- 600 a year, two for each gel tank.
- Clamps an electrode's bar to the tank without tools, guides the lid on, and gives a thumb something to press while the fingers pull the lid up.
- Datum: z = 0 at the top of the bar.
- Bar: 4 mm thick, with a 5.5 mm hole. Under it is an 8 mm acrylic ledge, tapped M5 x 0.8 right through.
- Lid when seated: z = 1 to 7. Its hole is 9.5 mm, countersunk to 13 mm at the underside.
- A bare contact pin stands nearby with its tip at z = 22. The lid must be centred before it reaches the pin, starting from up to 3.5 mm aside.
- Load: 100 N straight down on the top.
- Touched at every run, next to parts that work at 300 V. Splashed with buffer; washed in detergent and dilute bleach.

A thumb rests here beside a live circuit, so the post is plastic throughout. Acetal turns cleanly from 8 mm bar, and its thread runs easily in acrylic by hand. Bleach attacks it, so it must be rinsed at once.

It stands 30 mm above the bar: 8 mm higher than the pin and 23 mm above the seated lid, where the thumb presses. The top 2.5 mm tapers to 5.5 mm. That tip enters the lid's countersink from (13 − 5.5) / 2 = 3.75 mm aside; a plain 8 mm end would allow only 2.5 mm. The full diameter starts at 27.5 mm, so the lid is centred to 0.75 mm before it meets the pin.

The M5 stud is 12 mm long and ends flush under the ledge, so it fills nearly all of the ledge's thread. The thread's relief lies inside the bar's hole, so the shoulder clamps flat.

A 100 N push gives 100 / 23.8 mm² = 4.2 MPa at the tip and passes through the shoulder, not the thread.

CAD program (build123d, mm):

```python
"""Post."""

from build123d import *

THICK = 8
THIN = 4
POST_D = 8
POST_H = 30
POST_TIP = 5.5
POST_CONE = 2.5
POST_M = 5
POST_PITCH = 0.8
POST_STUD = THIN + THICK


def turned(points):
    """A half section of (radius, z) points, turned about z."""
    with BuildPart() as piece:
        with BuildSketch(Plane.XZ):
            with BuildLine():
                Polyline(*points, close=True)
            make_face()
        revolve(axis=Axis.Z)
    return piece.part


def relief(pitch):
    return 1.6 * max(pitch, 1)


def stud(d, pitch, length):
    """Half section of a thread with its relief and chamfer, from a shoulder at z = 0; a negative length points down."""
    way, root = (1 if length > 0 else -1), d / 2 - 0.7 * pitch
    return [(root, 0), (root, way * relief(pitch)), (d / 2, way * relief(pitch)), (d / 2, length - way * 0.7 * pitch), (root, length)]


r = POST_D / 2

result = turned([(0, POST_H), (POST_TIP / 2, POST_H), (r, POST_H - POST_CONE), (r, 0), *stud(POST_M, POST_PITCH, -POST_STUD), (0, -POST_STUD)])
```
